- A thin leaf in the stack behind a gripper's moving jaw. The stack sets the gap between the jaws, and so the grip.
- The other leaves at hand are 1 mm, 0.5 mm and one of 0.1 mm. With two of this part, every 0.1 mm step must be possible.
- Datum: the upper jaw screw. Below it, at 10 mm spacing, follow a 6 mm dowel, an M6 screw and another 6 mm dowel.
- The jaw is 15 mm wide and starts 10 mm above the datum. The arm's seat ends 41.5 mm below it.
- Fitters change leaves on the line from one side, with the screws slack and not removed.
- Clamped flat in use; handled with gloves.
- 600 a year.

To fill the steps between 0.1 and 0.5 mm with two equal leaves and one of 0.1 mm, each must be 0.2 mm: 0.1, 0.2, 0.3, 0.4 and 0.5 can then all be made up.

A leaf this thin creases easily when a gloved hand pushes it in, and a crease falsifies the gap. Hard spring steel strip springs back where soft steel would stay bent, and it comes rolled to thickness, so the faces need no work.

Four slots, 6.6 mm wide and open to one edge, let it slide over screws and dowels from the side. A 4.2 mm spine joins the 3.4 mm teeth. The outline, 15 × 51.5 mm, covers the whole seat, so the jaw is backed evenly, and the corners are rounded 0.5 mm. The shape is laser-cut from the strip.

The part in CadQuery (millimetres):

```python
"""Fine shim."""

import cadquery as cq

JAW_T = 15
JAW_TOP = 10
MOVING_Z = -73.5
MOVING_STEP = 10
FINE_SHIM = 0.2
TONGUE_END = -115


def comb(length, step, slot, thickness):
    """A slotted shim, which slides in from the side over two screws and two dowels."""
    slots = (
        cq.Workplane("XY")
        .pushPoints([(-JAW_T / 2, -k * step) for k in range(4)])
        .slot2D(JAW_T + slot, slot)
        .extrude(thickness)
    )
    return (
        cq.Workplane("XY")
        .moveTo(0, JAW_TOP - length / 2)
        .rect(JAW_T, length)
        .extrude(thickness)
        .edges("|Z")
        .fillet(0.5)
        .cut(slots)
    )


MOVING_COMB = (JAW_TOP + MOVING_Z - TONGUE_END, MOVING_STEP, 6.6)

result = comb(*MOVING_COMB, FINE_SHIM)
```
